Water nozzles must be held in front of a roller brush, from a beam behind it. With the brush's axis as datum, the brush has a radius of 66 mm. The beam's rear face has its centre 92 mm behind and 41 mm above, its top leaning 24° forwards, with two slots 20 mm apart for M5 nuts. The nozzle bar is 824 mm long and weighs about 0.4 kg with its fittings; it mounts on an upright face 81 mm in front, through 4.5 mm holes 46 mm above the axis, at ±213 and ±227 mm from the middle. The brush's tufts must run free, the crew must see the brush, and everything stays wet. Output is 400 a year.

Since the brush must stay in view, two narrow arms reach over it instead of a hood. They are 28 mm wide, stand at ±220 mm and are joined by a 26 mm tie across the top. Arms and tie are one H-shaped blank of 3 mm 5052-H32, laser-cut and folded, so the arms come out parallel with no joint to weld.

Each arm starts flat on the beam's rear face, follows its 24° lean upwards, runs level over the brush and turns down in front. The underside of the level part is 93 mm above the axis, 27 mm clear of the tufts. The inside bends have a 6 mm radius, easy for this alloy.

Two 5.5 mm holes in each arm meet the beam's slots, and two 4.5 mm holes take the nozzle bar. Each arm carries only about 2 N. Anodising protects it from the water.

CAD program (build123d, mm):

```python
"""Spray frame. Forwards is -x and up is +z; the brush's axis runs along y through x = -511.9, z = 66.1."""

import math
from build123d import *

LEFT, RIGHT = -1, 1
SIDES = (LEFT, RIGHT)
PX = (1, 0, 0)
CLEAR = {3: 3.4, 4: 4.5, 5: 5.5, 6: 6.6, 10: 10.5}


def tan(degrees):
    return math.tan(math.radians(degrees))


RAIL_W = 20
RAIL_Z = 123
SLOT_OFF = 10
SLOTS = (-SLOT_OFF, SLOT_OFF)
HINGE_X, TILT = -384, 24
HEAD = Location((HINGE_X, 0, RAIL_Z), (0, -TILT, 0))
BEAM_X = -49
BEAM_REAR = BEAM_X + RAIL_W / 2
SPRAY_T, SPRAY_TOP, SPRAY_FRONT, SPRAY_ARM_Y, SPRAY_ARM_W, SPRAY_TIE = 3, 162, -593, 220, 28, (-508, -482)
BAR_Z = 101
BAR_SCREW = (7, 112)


def facing(at, z_dir, x_dir=None):
    return Location(Plane(at, x_dir=x_dir, z_dir=z_dir))


def folded(path, t, radius):
    """Section of a bent sheet whose metal lies to the left of path."""
    path = [Vector(p) for p in path]
    ways = [(b - a).normalized() for a, b in zip(path, path[1:])]
    lefts = [Vector(-w.Y, w.X) for w in ways]
    inner = [p + (a + b) * t / (1 + a.dot(b)) for p, a, b in zip(path, [lefts[0], *lefts], [*lefts, lefts[-1]])]
    convex = [a.cross(b).Z > 0 for a, b in zip(ways, ways[1:])]
    with BuildSketch() as section:
        with BuildLine():
            FilletPolyline(*path, radius=[radius + t * c for c in convex])
            FilletPolyline(*inner, radius=[radius + t * (not c) for c in convex])
            Line(path[0], inner[0])
            Line(path[-1], inner[-1])
        make_face()
    return section.sketch


def block(x0, x1, y0, y1, z0, z1, mode=Mode.ADD):
    with Locations(((x0 + x1) / 2, (y0 + y1) / 2, (z0 + z1) / 2)):
        Box(abs(x1 - x0), abs(y1 - y0), abs(z1 - z0), mode=mode)


def pierce(spots, way, d, length):
    with Locations(*[facing(at, way) for at in spots]):
        Cylinder(d / 2, length, mode=Mode.SUBTRACT)


def in_head(x, y, z):
    return tuple((HEAD * Pos(x, y, z)).position)


heel = in_head(BEAM_REAR + SPRAY_T, 0, -18)
path = [(heel[0], heel[2]), (heel[0] - (SPRAY_TOP - heel[2]) * tan(TILT), SPRAY_TOP), (SPRAY_FRONT, SPRAY_TOP), (SPRAY_FRONT, BAR_Z + 2)]
with BuildPart() as frame:
    for s in SIDES:
        extrude(Plane.XZ.offset(s * SPRAY_ARM_Y) * folded(path, SPRAY_T, 2 * SPRAY_T), amount=SPRAY_ARM_W / 2, both=True)
    block(*SPRAY_TIE, -SPRAY_ARM_Y, SPRAY_ARM_Y, SPRAY_TOP - SPRAY_T, SPRAY_TOP)
    pierce([in_head(BEAM_REAR, s * SPRAY_ARM_Y, z) for s in SIDES for z in SLOTS], Plane(HEAD).x_dir, CLEAR[5], 3 * SPRAY_T)
    pierce([(SPRAY_FRONT, s * SPRAY_ARM_Y + u * BAR_SCREW[0], BAR_SCREW[1]) for s in SIDES for u in SIDES], PX, CLEAR[4], 3 * SPRAY_T)

result = frame.part
```
